This piece is the nut for a servo motor's four screws, and it moves the motor to tension a toothed belt. Take the motor's axis and the underside of the deck above as datum.

The M5 screws sit on a 70 mm circle, at 45° to the sides, and reach 6 mm below the deck. Two M3 x 12 screws come through the front wall at x ±19.5, 3 mm below the deck, and end 23.5 mm in front of the axis.

The bay is 59 mm wide, with 4.5 mm corners. It reaches 33.5 mm to the front and 32.5 to the back. A 12 mm round boss stands in it, centred 34.5 mm in front. The pulley starts 8.5 mm below the deck, and its 36 mm flanges should be able to pass through. Travel needed is 2 mm back and at least 3 forward, against 240 N of belt pull. Some dust and oil mist get into the bay. 600 a year.

The threads are short, so I choose steel: S235 sheet 6 mm thick, laser-cut and zinc-plated. The M5 screws then use the full thickness and end flush with the underside. All threads are drilled and tapped in a jig after cutting.

The outline is 58 mm square, which leaves 0.5 mm on each side of the bay. The plate slides straight and cannot turn with the screws. To the front it has 33.5 - 29 = 4.5 mm of travel. A notch 24 wide and 5.5 deep clears the boss by 0.5 mm at the end of that travel.

The middle hole is 38 mm, for the 36 mm flanges. The M3 threads enter the front edge at mid-thickness, with 1.5 mm of steel above and below. They are 11 mm deep, so the screws never reach the bottom while they pull the plate forward.

CAD program (CadQuery, mm):

```python
"""Tension plate. Its underside is z = 0, 6 mm below the deck; the motor's axis is x = y = 0, and the front is toward -y.

BOX_H and TENSION_Z are heights above the underside of the box that holds the belt.
"""

import math
import cadquery as cq

PITCH = {3: 0.5, 4: 0.7, 5: 0.8, 6: 1, 8: 1.25}  # coarse threads
CORE = {3: 2.5, 4: 3.3, 5: 4.2, 6: 5, 8: 6.8}  # tap drills
MOTOR_PCD = 70
BOX_H = 36
TENSION_X = 19.5
TENSION_Z = 29.5
MOTOR_DECK = 3.5
POCKET_R = 4.5
TENSION_SQ, TENSION_T, TENSION_HOLE, TENSION_NOTCH = 58, 6, 38, (24, 11)  # it can move 2 in and 4.5 out
Z_TENSION = BOX_H - MOTOR_DECK - TENSION_T

BLIND = {"cover": 9, "tension": 11, "box": 10.5, "retainer": 12, "nut": 12}  # depths of blind threads


def drilled_depth(d, thread):
    """A blind hole is drilled three pitches deeper than its thread."""
    return thread + 3 * PITCH[d]


def tapped_hole(d, thread):
    """The metal that a blind thread takes away, from z = 0 downward."""
    core, depth = CORE[d] / 2, drilled_depth(d, thread)
    return turned([(0, 0), (d / 2, 0), (d / 2, -thread), (core, -thread), (core, -depth), (0, -depth - core * math.tan(math.radians(20)))])


def turned(profile):
    return cq.Workplane("XZ").polyline(profile).close().revolve(360, (0, 0, 0), (0, 1, 0))


notch = cq.Workplane("XY").center(0, -TENSION_SQ / 2).slot2D(*TENSION_NOTCH).extrude(TENSION_T)

plate = (
    cq.Workplane("XY")
    .rect(TENSION_SQ, TENSION_SQ)
    .extrude(TENSION_T)
    .edges("|Z")
    .fillet(POCKET_R)
    .cut(notch)
    .faces(">Z")
    .workplane(origin=(0, 0, 0))
    .hole(TENSION_HOLE)
    .faces(">Z")
    .workplane(origin=(0, 0, 0))
    .polarArray(MOTOR_PCD / 2, 45, 360, 4)
    .hole(5)
)

tension_thread = tapped_hole(3, BLIND["tension"]).rotate((0, 0, 0), (1, 0, 0), 90)
for x in (-TENSION_X, TENSION_X):
    plate = plate.cut(tension_thread.translate((x, -TENSION_SQ / 2, TENSION_Z - Z_TENSION)))

result = plate
```
